Between the palm and the thumb of a prosthetic hand lies an open gap with a motor, a link and wires. This part closes it and follows the thumb.

Datum: the thumb's flexion pivot, z along the thumb to its tip.
- Thumb shell: oval, 22 × 28 mm at z = 37.5, where the part ends and is bonded. Its largest section is 23 × 28 mm; the part is slipped on over it before the tip is fitted.
- Palm: a curved rubber surface, to which the other end is bonded.
- Motion: the thumb bends through 45 degrees about the pivot, and swings through 68 degrees about an axis parallel to the forearm, 21 mm away. The outer side then stretches to twice its length.
- The swing is held by a detent of 1.5 N m; the part may take no more than a fifth of that.
- It must not press on the motor or its wires. The motor, 12 mm in diameter, moves with the thumb; it runs from z = 6 up into the shell and reaches 11 mm from the pivot toward the thumb's back.
- Sweat, dust, 0 to 40 °C; 300 a year.

Doubling in length while pulling with less than 0.3 N m asks for a very soft skin, so I choose a TPE of 10 Shore A with a 1.3 mm wall. The pull is estimated at 0.2 N m and is still to be tested.

The form is a tapering sleeve, wide at the palm and narrow at the thumb. Six round folds, 1.5 mm high all round, run between z = −12 and 33. They give the first part of the stretch by unfolding and keep the skin at the sides from creasing inward onto the motor.

The motor sets the height of the back. With the thumb fully bent, the way from palm to shell round the motor's lower edge is 69 mm. A back 3 mm lower, with folds of only 0.6 mm, would clear the motor by 0.4 mm at most between the folds, and its skin, some 70 mm long, would lie on that edge. So from z = −4 to 25 the back stands high enough to leave some 3 mm over the motor between the folds. With folds of the full height the skin there is some 75 mm long, 6 mm more than the way round the edge, and can bow clear of it.

The cuff's inside is about 21 × 27 mm on a 22 × 28 mm shell, so it sits stretched by some 5 % and stays snug while the adhesive sets. The foot is cut to the palm's own curve and lands on it all round.

It is moulded in two halves that part along the middle of the folds, round a loose core. The folds would lock a hard material on that core; this one is simply stretched off.

The part in build123d (millimetres):

```python
"""Thumb boot. In the thumb's frame. The swing stretches its outer side to twice the length, which takes 0.2 of the detent's 1.5 N m."""

import math
from bisect import bisect
from functools import cache
from itertools import accumulate
from build123d import *

CUT = Mode.SUBTRACT
SWING_AT = (15, -25.5)
SWING_POSE = 22
THUMB_LEAN = 35.5
THUMB_PIVOT = (21, 20)
BOOT_WALL = 1.3
PALM = [
    (2.1, -26.3, 26, -25.5, 25.5, 2, 2, 0, 0, 0),
    (11, -32.7, 31.5, -25, 24.5, 3, 2.6, 0, 0, 0),
    (20, -37, 35, -24.3, 23.5, 4.4, 3.2, 0.5, 0, 0),
    (38, -41.9, 40, -23, 22.3, 5.6, 3.8, 2.2, 0, 0.6),
    (55, -46, 42, -22.3, 21, 6, 4, 3, 0, 1.75),
    (64, -47, 42.4, -22, 20.4, 6, 4.2, 3, 0, 1.85),
    (82, -45.5, 41.8, -22, 19.3, 6.5, 4.6, 3, 0, 2.2),
]
BOOT = [  # from -4 to 25 the back stands 3 off the motor
    (-30, -12, 1, -23, -12.5, 2.4, 2.4, 0, 0),
    (-26.5, -13, 10.5, -26.5, -7.2, 2.4, 2.4, 0, 0.15),
    (-22, -13.5, 13, -28.5, -1, 2.5, 2.4, 0, 0.22),
    (-14, -15, 14.5, -32, 7.4, 2.6, 2.5, 0, 0.3),
    (-4, -16, 16, -36, 14.6, 2.6, 2.7, 0, 0.33),
    (8, -16.5, 16, -38, 15.7, 2.6, 2.7, 0, 0.3),
    (17, -16, 15, -34, 15.7, 2.6, 2.4, 0, 0.2),
    (25, -14, 13.6, -25, 15.8, 2.6, 2.4, 0, 0.08),
    (32, -12.2, 12.2, -18, 13.7, 2.7, 2.4, 0, 0),
    (37.5, -11.7, 11.7, -16, 13.5, 2.7, 2.4, 0, 0),
    (47, -11.7, 11.7, -16, 13.5, 2.7, 2.4, 0, 0),
]
BOOT_CUFF = 37.5  # stretched over the housing
BOOT_FOLDS = (-12, 33, 6, 1.5)  # from, to, number, height


def turned(point, angle):
    c, s = math.cos(math.radians(angle)), math.sin(math.radians(angle))
    return point[0] * c - point[1] * s, point[0] * s + point[1] * c


def side(point, angle=0):
    return Pos(0, *point) * Rot(angle, 0, 0)


BRACKET = Pos(*SWING_AT) * Rot(0, 0, -90 - SWING_POSE)
THUMB = BRACKET * side(THUMB_PIVOT, -THUMB_LEAN)


def rim(row):
    """The four quarters of a row's outline as close points, from +x round the back."""
    z, x0, x1, y0, y1, front, back, hollow, skew, ease = row
    quarters = []
    for q in range(4):
        n, points = (back, back, front, front - ease)[q], []
        for k in range(61):
            c, s = turned((1, 0), 90 * q + 1.5 * k)
            r = (abs(c) ** n + abs(s) ** n) ** (-1 / n)
            dip = hollow * math.cos(r * c * math.pi / 2) ** 2 * (q > 1)
            y = (y0 + y1 + (y1 - y0) * r * s) / 2 + dip
            points.append(Vector((x0 + x1 + (x1 - x0) * r * c) / 2 + skew * y, y, z))
        quarters.append(points)
    return quarters


def spaced(points, count):
    run = [0, *accumulate((b - a).length for a, b in zip(points, points[1:]))]
    spots = [(bisect(run, s := run[-1] * k / count) - 1, s) for k in range(count)]
    return [points[i] + (points[i + 1] - points[i]) * ((s - run[i]) / (run[i + 1] - run[i])) for i, s in spots]


def section(row, count):
    points = [p for quarter in rim(row) for p in spaced(quarter, count)]
    return Wire([Edge.make_spline(points[2:] + points[:2], periodic=True, parameters=list(range(len(points) + 1)))])


def between(rows, marks, s):
    """The row at s, on curves that pass through the given rows and never overshoot them."""
    rates = [[(v - u) / (q - p) for u, v in zip(a, b)] for a, b, p, q in zip(rows, rows[1:], marks, marks[1:])]
    slopes = [rates[0], *([2 * p * q / (p + q) if p * q > 0 else 0 for p, q in zip(a, b)] for a, b in zip(rates, rates[1:])), rates[-1]]
    k = min(max(bisect(marks, s) - 1, 0), len(rows) - 2)
    h = marks[k + 1] - marks[k]
    t = (s - marks[k]) / h
    return [(1 + 2 * t) * (1 - t) ** 2 * a + t * (1 - t) ** 2 * h * p + t * t * (3 - 2 * t) * b + t * t * (t - 1) * h * q
            for a, b, p, q in zip(rows[k], rows[k + 1], slopes[k], slopes[k + 1])]


def body(rows, wall=0.0, dome=None, folds=None, count=4, steps=16):
    """A smooth solid along z. With wall: the room inside it, which runs 1 past each open end. dome: (z, y) of a round tip,
    and a power under 1 if it stays broad in x."""
    rows = [[*r, *(r[5], 0, 0, 0)[len(r) - 6:]] for r in rows]
    if wall:
        near = [(rows[max(k - 1, 0)], rows[min(k + 1, len(rows) - 1)]) for k in range(len(rows))]
        rows = [[r[0], *(r[i] - (-1) ** i * wall * math.hypot(1, (b[i] - a[i]) / (b[0] - a[0])) for i in range(1, 5)), *r[5:]]
                for r, (a, b) in zip(rows, near)]
    if dome:
        z, x0, x1, y0, y1, *rest = rows[-1]
        for angle in (20, 38, 54, 68, 80):
            f, rise = turned((1, 0), angle)
            middle = (y0 + y1) / 2 * (1 - rise) + dome[1] * rise
            broad = f ** math.prod(dome[2:])
            rows.append([z + (dome[0] - wall - z) * rise, x0 * broad, x1 * broad, middle - (y1 - y0) * f / 2, middle + (y1 - y0) * f / 2, *rest])
    marks = [0, *accumulate(math.hypot(b[0] - a[0], max(abs(b[i] - a[i]) for i in range(1, 5))) for a, b in zip(rows, rows[1:]))]
    start, end = -bool(wall), marks[-1] + (bool(wall) and not dome)
    even = [between(rows, marks, start + (end - start) * k / steps) for k in range(steps + 1)]
    for row in even:
        if folds and folds[0] < row[0] < folds[1]:
            swell = folds[3] * math.sin(math.pi * folds[2] * (row[0] - folds[0]) / (folds[1] - folds[0])) ** 2
            row[1:5] = row[1] - swell, row[2] + swell, row[3] - swell, row[4] + swell
    return Solid.make_loft([section(row, count) for row in even])


@cache
def palm_skin(wall=0.0):
    return body(PALM, wall, count=10, steps=14)


@cache
def boot_skin(wall=0.0):
    return body(BOOT, wall, folds=BOOT_FOLDS, count=5, steps=62).split(Plane.XY.offset(BOOT_CUFF), Keep.BOTTOM)


with BuildPart() as part:
    add(boot_skin())
    add(boot_skin(BOOT_WALL), mode=CUT)
    add(palm_skin().moved(THUMB.inverse()), mode=CUT)

result = part.part
```
